Two brittle ferrite ring magnets, 60 mm across, are bonded between two steel pole plates. The stack slides over a vacuum gauge's chamber and is handled at every cleaning. It needs a cover that keeps it together if a bond lets go.

From the lower plate's ledge upwards:
- ledge at 0, the upper plate's ledge at 23.5 mm;
- both plates are 62.3 mm across, their outer edges rounded 1.5 mm;
- beyond each ledge the plate goes on as a 54 mm step, which must stay bare and stand proud;
- a plastic housing rests on the upper end.

The cover may be at most 68 mm across. It bridges the two poles, so it must not lead the flux past the gauge's cell. It will be touched, wiped with alcohol and baked at 150 °C.

A cover that bridges the poles has to be non-magnetic. At 0.5 mm thick its wall has π × 63 × 0.5 = 99 mm² of section; in carbon steel that could carry about 0.2 mWb past the cell. Annealed austenitic 304L avoids this and needs no coating. Drawing turns part of it into martensite, which is magnetic, so the drawn cup is bright-annealed before the stack goes in. Rolling the rim afterwards works only the lip, not the wall that bridges the poles.

It starts as a drawn cup. The stack goes in and the open rim is rolled over the second ledge, so the two lips hold the plates without screws. The blank is about 1.7 times the cup's diameter, within reach of one draw.

Outside it measures 63.5 mm, which leaves 0.1 mm round the plates. It is 24.5 mm high, the 23.5 mm between ledges plus two thicknesses. The corners have a 2 mm radius, four thicknesses, and follow the plates' rounding inside. Both openings are 54.3 mm, 0.15 mm clear of the steps all round.

CAD program (build123d, mm):

```python
"""Casing. A drawn cup, its upper rim rolled over the stack.

Heights count from its underside, 0.5 mm below the lower plate's ledge.
"""

from build123d import *

CASING_D, CASING_H, CASING_R = 63.5, 24.5, 2
STEP_D = 54
CASING_T, CASING_EYE = 0.5, STEP_D + 0.3

with BuildPart() as casing:
    with BuildSketch(Plane.XZ):
        with Locations((0, CASING_H / 2)):
            RectangleRounded(CASING_D, CASING_H, CASING_R)
            RectangleRounded(CASING_D - 2 * CASING_T, CASING_H - 2 * CASING_T, CASING_R - CASING_T, mode=Mode.SUBTRACT)
        split(bisect_by=Plane.YZ.offset(CASING_EYE / 2))
    revolve(axis=Axis.Z)

result = casing.part
```
